- Side beam of a roller conveyor for 21 kg cartons, 550 mm long.
- Datum: the beam's infeed end; heights from the floor. The beam spans 1,610 mm, and its inner face lies 190 mm from the conveyor's middle.
- Fourteen idle rollers at 150 mm and every 110 mm after it; axis height 553, roller diameter 50. Their 12 mm axles end 7 mm beyond the inner face and do not turn. They are put in from above, before the carton guide is fitted.
- One driven roller at 40 mm: its 12 mm shaft turns and runs right through to a flange bearing outside, held by two M6 screws, each 24 mm to one side of the axis.
- Carton guide on top, foot at height 570: M5 screws 10 mm from the inner face, at 95, 535, 1,085 and 1,525 mm.
- Legs at 205 and 1,490 mm.
- Full load: three cartons, half on this beam.
- 200 a year.

Rectangular tube, 40 x 80 x 3 mm, is sawn to length and notched on a mill. The top lies at 570 mm, 8 mm under the rollers' tops, so cartons never touch it.

Each idle axle drops from above into a 12.4 mm notch, 23 mm deep. The notch cuts only the inner wall and part of the top, so the outer wall stays whole and no axle end shows. The driven shaft turns, so its notch is 14.4 mm wide, 1 mm deeper, and runs through both walls to the bearing.

Three cartons put 309 N on the beam, or 50 N m over the 1,285 mm between the legs. Even if the outer wall carried it alone, 3 x 80² / 6 = 3,200 mm³ gives 16 MPa.

Walls of 3 mm hold little thread, so guide and bearing screw into blind rivet nuts, in countersunk holes so that both sit flat.

The part in build123d (millimetres):

```python
"""Near side rail."""

import functools
from build123d import *

RIVET_NUT = {5: (7, 10, 13.5, 7), 6: (9, 12, 15.5, 8)}
CONVEYOR_X, CONVEYOR_HALF, SIDE_RAIL, SIDE_RAIL_TOP = (-2440, -830), 230, (40, 80, 3), 570
ROLLER_Z = 553
ROLLER_FIRST = -860
ROLLER_PITCH = 110
ROLLERS = 15
AXLE_D = 12
GUIDE_Y = 210
GUIDE_SCREWS = (-915, -1355, -1905, -2345)
FLANGE_BEARING_HOLES = 48
ROLLER_X = [ROLLER_FIRST - k * ROLLER_PITCH for k in range(ROLLERS)]
INNER = CONVEYOR_HALF - SIDE_RAIL[0]
HIGH = (Align.CENTER, Align.CENTER, Align.MAX)


def drill(places, d, depth):
    """Holes from each place down its own z."""
    with Locations(*places):
        Cylinder(d / 2, depth, align=HIGH, mode=Mode.SUBTRACT)


def seat_rivet_nuts(places, screw, wall):
    hole, head, *_ = RIVET_NUT[screw]
    drill(places, hole, wall)
    with Locations(*places):
        Cone(hole / 2, head / 2, (head - hole) / 2, align=HIGH, mode=Mode.SUBTRACT)


def box_tube(section, length):
    """Hollow section along z from 0."""
    width, height, wall = section
    with BuildSketch() as sketch:
        RectangleRounded(width, height, 1.5 * wall)
        RectangleRounded(width - 2 * wall, height - 2 * wall, 0.5 * wall, mode=Mode.SUBTRACT)
    extrude(sketch.sketch, length)


SIDES = (-1, 1)
CONVEYOR_L, RAIL_MID = CONVEYOR_X[1] - CONVEYOR_X[0], SIDE_RAIL_TOP - SIDE_RAIL[1] / 2
NOTCH = AXLE_D + 0.4
NOTCH_END = 13
GUIDE_HOLE = 10


@functools.cache
def make_side_rail(side):
    """Along z from the infeed end; y is up from the beam's mid-height, 530 above the floor. The rollers drop into notches of the inner wall; the drive roller's notch goes through."""
    width, height, wall = SIDE_RAIL
    with BuildPart() as rail:
        box_tube(SIDE_RAIL, CONVEYOR_L)
        for x in ROLLER_X:
            driven = x == ROLLER_X[-1]
            floor = ROLLER_Z - RAIL_MID - AXLE_D / 2 - driven
            with BuildSketch(Plane.XZ.offset(-floor)):
                with Locations((0 if driven else side * width / 2, x - CONVEYOR_X[0])):
                    SlotOverall(2 * width if driven else 2 * NOTCH_END, NOTCH + 2 * driven)
            extrude(amount=-height, mode=Mode.SUBTRACT)
        seat_rivet_nuts([Pos(-side * (GUIDE_Y - GUIDE_HOLE - INNER - width / 2), height / 2, x - CONVEYOR_X[0]) * Rot(-90, 0, 0) for x in GUIDE_SCREWS], 5, wall)
        seat_rivet_nuts([Pos(-side * width / 2, ROLLER_Z - RAIL_MID, ROLLER_X[-1] + d * FLANGE_BEARING_HOLES / 2 - CONVEYOR_X[0]) * Rot(0, -90 * side, 0) for d in SIDES], 6, wall)
    return rail.part


result = make_side_rail(1)
```
